Each robot has two 1:1 belt drives in its forearm, and one pulley design should serve at all four ends: 1600 a year. The belt is HTD, 3 mm pitch and 6 mm wide, and the centre distance is set for 20 teeth. Every shaft is 8 mm, with a 3 mm parallel key that is sunk 1.8 mm. On the two driven shafts the pulley sits against the inner ring of an 8 by 16 mm ball bearing, whose face is 1.5 mm from the belt's track; it may touch nothing but that ring, which is safe up to 10.5 mm across. Driving and driven pulleys face opposite ways. Torque peaks at 0.7 N m and reverses all day, at up to about 5000 rpm.

I turn it from 6061 and mill the 20 grooves, since the load is small and light pulleys speed up faster. The teeth are 7 mm long, which leaves the 6 mm belt 1 mm of play.

It has one flange, 24 mm across and 2 mm thick. The pulleys of a pair face opposite ways, so each flange guards one edge of the belt, and the belt can still be slipped on. At the other end a boss, 10.5 mm across and 1.5 mm long, meets only the bearing's inner ring.

Reversing torque would work a set screw loose, so the key drives. At 0.7 N m it sees 175 N, about 30 MPa on its flank. The broached keyway rises 1.4 mm over the bore and leaves over 2 mm of metal below the grooves. An M3 thread opposite the key takes a set screw that only holds the pulley's place; retaining compound in the bore stops fretting. The screw is 3 mm long. The flat end of a 4 mm one would lie 8.0 mm from the axis and, 9 degrees to either side, stand 0.2 mm above the floors of the two grooves that its hole cuts into, where it could rub the belt's teeth; this one ends 0.8 mm below them.

CAD program (build123d, mm):

```python
"""Wrist pulley."""

import math
from collections import namedtuple
from build123d import *

STOCK = 2.5
LEAD = 0.5
PITCH = {3: 0.5, 4: 0.7, 5: 0.8, 6: 1, 8: 1.25, 16: 1}  # M16 is the fine thread of panel parts


def top(z, x=0, y=0):
    """Looks up; its coordinates are x and y."""
    return Plane((x, y, z), (1, 0, 0), (0, 0, 1))


def rear(x, y=0, z=0):
    """Looks toward +x; its coordinates are y and z."""
    return Plane((x, y, z), (0, 1, 0), (1, 0, 0))


def front(x, y=0, z=0):
    """Looks toward -x; its coordinates are y and -z."""
    return Plane((x, y, z), (0, 1, 0), (-1, 0, 0))


def oblong(x0, x1, y0, y1, r=0):
    return [(x, y, r) for x, y in ((x0, y0), (x1, y0), (x1, y1), (x0, y1))]


def sketch(outline):
    """A polygon; a third number at a corner is its radius."""
    with BuildSketch(mode=Mode.PRIVATE) as shape:
        Polygon(*[p[:2] for p in outline], align=None)
        for x, y, *radius in outline:
            if radius and radius[0]:
                fillet(shape.vertices().sort_by_distance((x, y, 0))[0], radius[0])
    face = shape.sketch.face()
    return face if face.normal_at().Z > 0 else -face


def revolved(profile, plane=Plane.XY, sweep=360):
    """A profile of (radius, height) turned about the plane's normal."""
    return plane.location * Solid.revolve(Plane.XZ.location * sketch(profile), sweep, Axis.Z)


def prism(outline, plane, depth, taper=0):
    """An outline drawn along the plane's normal; it narrows by the taper."""
    with BuildPart(mode=Mode.PRIVATE) as part:
        extrude(sketch(outline), depth, taper=taper)
    return plane.location * part.part.solid()


class Pad(namedtuple("Pad", "what plane w h r over", defaults=(STOCK + 1,))):
    """An oblong face or pocket with round corners."""

    def solids(self):
        return [prism(oblong(-self.w / 2, self.w / 2, -self.h / 2, self.h / 2, self.r), self.plane, self.over)]


class Keyway(Pad):
    """The round-ended pocket in a shaft that a parallel key is pressed into."""

    def solids(self):
        with BuildPart(mode=Mode.PRIVATE) as pocket:
            with BuildSketch():
                SlotOverall(self.h, self.w, 90)
            extrude(amount=self.over)
        return [self.plane.location * pocket.part.solid()]


class Holes(namedtuple("Holes", "what plane spots d depth kind through jig", defaults=("drill", False, False))):
    """Drilled, tapped, reamed or flat-bottomed holes; those beyond the mill's reach are drilled in a jig."""

    @property
    def drill(self):
        return round({"tap": self.d - PITCH.get(self.d, 0), "ream": self.d - 0.2}.get(self.kind, self.d), 1)

    @property
    def drilled(self):
        return self.depth + {"tap": 3 * PITCH.get(self.d, 0), "ream": not self.jig}.get(self.kind, 0)

    def solids(self):
        r, core = self.d / 2, self.drill / 2
        if self.through or self.kind == "flat":
            floor = [(r, -self.depth - self.through), (0, -self.depth - self.through)]
        else:
            floor = [*dict.fromkeys([(r, -self.depth), (core, -self.depth), (core, -self.drilled)]), (0, -self.drilled - 0.6 * core)]
        hole = revolved([(0, 0.5), (r, 0.5), *floor])
        return [self.plane.location * Pos(*spot) * hole for spot in self.spots]


def machine(cuts):
    """Takes the features out of the part that is being built."""
    for cut in cuts:
        add(cut.solids(), mode=Mode.SUBTRACT, clean=False)


SLIP = 0.02
TIGHT = 0.01


class Key(namedtuple("Key", "wide long sunk rise")):
    """A square parallel key, DIN 6885 A: it is sunk so deep in its shaft, and the hub's keyway rises so far over the bore."""

    def way(self, d, z):
        return Keyway("keyway", rear(d / 2 - self.sunk, 0, z), self.wide - TIGHT, self.long - TIGHT, (self.wide - TIGHT) / 2, self.sunk + 0.5)

    def broached(self, bore, z0, z1):
        return prism(oblong(0, bore / 2 + self.rise, -(self.wide + SLIP) / 2, (self.wide + SLIP) / 2), top(z0), z1 - z0)


HUB_KEY = Key(3, 8, 1.8, 1.4)
Drive = namedtuple("Drive", "pitch small large belt width")  # HTD pitch, teeth of both pulleys, the belt's length and width
WRIST_BELT = Drive(3, 20, 20, 336, 6)
SHAFT = 8
SHAFT_COLLAR = 10.5
PULLEY_FLANGE, PULLEY_BOSS = 2, 1.5


def turned(profile, cuts=()):
    with BuildPart() as piece:
        with BuildSketch(Plane.XZ):
            Polygon(*profile, align=None)
        revolve(axis=Axis.Z)
        machine(cuts)
    return piece.part


def mouths(d, z0, z1, lead=LEAD):
    """A bore from z1 down to z0, with a lead-in at each end."""
    return [(d / 2 + lead, z1), (d / 2, z1 - lead), (d / 2, z0 + lead), (d / 2 + lead, z0)]


HTD = {5: (0.57, 3.175, 0.57), 3: (0.38, 1.984, 0.29)}


class Pulley(namedtuple("Pulley", "drive teeth bore key screw screw_length boss play", defaults=(0, 2))):
    @property
    def tip(self):
        return round(self.teeth * self.drive.pitch / math.tau - HTD[self.drive.pitch][0], 2)

    @property
    def face(self):
        return self.drive.width + self.play

    @property
    def profile(self):
        rim, end = math.ceil(self.tip + 2), self.face + self.boss
        boss = [(SHAFT_COLLAR / 2, self.face), (SHAFT_COLLAR / 2, end)] * bool(self.boss)
        return [(rim, -PULLEY_FLANGE), (rim, 0), (self.tip, 0), (self.tip, self.face - 0.3), (self.tip - 0.3, self.face), *boss, *mouths(self.bore, -PULLEY_FLANGE, end, 0.3)]

    @property
    def groove_radius(self):
        return self.tip - HTD[self.drive.pitch][2]

    @property
    def set_screw(self):
        return Holes("set screw", front(-self.tip, 0, self.face / 2), [(0, 0)], self.screw, self.tip - self.bore / 2, "tap", True, True)

    def screw_place(self):
        return front(-(self.bore - SLIP) / 2 - self.screw_length, 0, self.face / 2).location


WRIST_PULLEY = Pulley(WRIST_BELT, WRIST_BELT.small, SHAFT, HUB_KEY, 3, 3, PULLEY_BOSS, 1)  # a 4 mm set screw would stand in the grooves
size = WRIST_PULLEY

with BuildPart() as wheel:
    add(turned(size.profile, [size.set_screw]))
    with BuildSketch() as grooves:
        with PolarLocations(size.groove_radius + 0.5, size.teeth, 180 / size.teeth):
            SlotCenterToCenter(1, HTD[size.drive.pitch][1])
    extrude(grooves.sketch, size.face + 1, mode=Mode.SUBTRACT)
    add(size.key.broached(size.bore, -PULLEY_FLANGE, size.face + size.boss), mode=Mode.SUBTRACT)

result = wheel.part
```
